Each wing of a small racing aircraft slides on to two carbon tubes, which carry all bending. Something must stop it sliding off again, and let go by hand.

- The part is fixed in the foam wing root and reaches into the pod, whose side is 39.5 mm from the centre plane there.
- Inside the pod it lies on a flat bridge and is clamped by an M3 thumb screw, 9.5 mm from the centre plane. The screw's shoulder is 7 mm across.
- The opposite wing's part comes from the other side on the same line; the two must not touch.
- The pod's slot is 19 mm wide and leaves 2.5 mm above the bridge. Between the pod's side and the screw the part also passes through a notch in a plywood frame, only 18.3 mm wide.
- Worst pull: the 675 g aircraft held up by one wing tip, about 7 N.
- It should serve both wings. 10,000 a year.

A 7 N pull in one plane needs only a flat strip. I laser-cut it from 2 mm plywood, which glues well to foam and has 0.5 mm of air above it in the slot.

It is 18 mm wide and 77.5 mm long, from 2.5 to 80 mm off the centre plane. That leaves 5 mm between the two ends and about 40 mm glued in the wing, where the bond is spread over some 640 mm² of foam.

The screw's hole is 4.2 mm, so the clamp doesn't fight the tubes for the wing's position, and the 7 mm shoulder still bears all round it. The frame's notch leaves only 0.15 mm on each side of the strip, so it must be glued in true to the tubes. Across the hole, 13.8 × 2 mm of wood sees 0.25 MPa.

Corners of 5 mm radius at the inner end help it find the slot. Two 7 mm holes lie in the glued length. The outline is symmetric, so half a turn makes it fit the other wing.

CAD program (OpenSCAD, mm):

```openscad
// Wing tongue. Glued into the wing root. Its origin is the thumb screw's hole.

$fn = 96;

PLY = 2;
LOCK_Y = 9.5;
TONGUE_W = 18;
TONGUE_Y = [2.5, 80];
TONGUE_HOLE_D = 4.2;

CORNER_R = 5;
LIGHTENING_R = 3.5;
eps = 0.01;

inner = TONGUE_Y[0] - LOCK_Y;
outer = TONGUE_Y[1] - LOCK_Y;

module outline() {
    hull() {
        for (x = [-1, 1])
            translate([x * (TONGUE_W / 2 - CORNER_R), inner + CORNER_R])
                circle(r = CORNER_R);
        translate([-TONGUE_W / 2, inner + CORNER_R])
            square([TONGUE_W, outer - inner - CORNER_R]);
    }
}

difference() {
    linear_extrude(PLY) outline();
    translate([0, 0, -eps])
        cylinder(d = TONGUE_HOLE_D, h = PLY + 2 * eps);
    for (k = [0 : 1])
        translate([0, outer - 10 - 16 * k, -eps])
            cylinder(r = LIGHTENING_R, h = PLY + 2 * eps);
}
```
